The base of a welding positioner has two long steel rails side by side. This part ties them together near the columns that stand on them.

- The rails are rectangular tubes, 150 mm high and 100 mm wide, with corners of 10 mm radius. Their inner faces are 330 mm apart.
- Datum: the rails' underside. A deck of 3 mm sheet lies on the rails at 150 mm, and its ends need support at that height from two of the four members.
- When the machine stops hard, a column pushes one rail down and pulls the other up with 7.3 kN. Two members share this.
- The finished base is stress-relieved in a furnace, then painted. It stands indoors among welding dust.
- 600 are needed a year.

The member has to meet both rails over their full height and carry the deck at their top, so a rectangular tube of the rails' own height is the direct answer. I take 150 × 100 × 5 tube in S235, sawn square to 330 mm and welded all round.

Strength doesn't set the size. Half of 7.3 kN across the gap bends the ends with 3.65 × 165 mm = 0.6 kN m, about 6 N/mm² in this section. The height is there for the deck and for a long weld on each rail.

Welding closes both ends. Air trapped inside would build up pressure in the furnace, so a 6 mm vent is drilled in the middle of the underside, where neither dust nor water settles into it. The saw-cut ends vanish under the welds and need no edge break.

The part in FreeCAD (millimetres):

```python
"""Cross member. The origin is the tube's middle, 75 above the rails' underside; x runs from rail to rail, z up."""

import FreeCAD as App
import Part
from FreeCAD import Vector

BASE_W = 530
RAIL_W, RAIL_H, RAIL_R = 100, 150, 10
TUBE_WALL = 5
VENT_D = 6  # in the underside
MEMBER_L = BASE_W - 2 * RAIL_W


def rounded_bar(length, width, height, radius):
    bar = Part.makeBox(length, width, height, Vector(-length / 2, -width / 2, -height / 2))
    long_edges = [e for e in bar.Edges if abs(e.CenterOfMass.x) < 0.001 and e.BoundBox.XLength > length / 2]
    return bar.makeFillet(radius, long_edges)


outer = rounded_bar(MEMBER_L, RAIL_W, RAIL_H, RAIL_R)
inner = rounded_bar(MEMBER_L, RAIL_W - 2 * TUBE_WALL, RAIL_H - 2 * TUBE_WALL, RAIL_R - TUBE_WALL)
member = outer.cut(inner)

vent = Part.makeCylinder(VENT_D / 2, 3 * TUBE_WALL, Vector(0, 0, -RAIL_H / 2 - TUBE_WALL))
member = member.cut(vent)

result = member
Part.show(result)
```
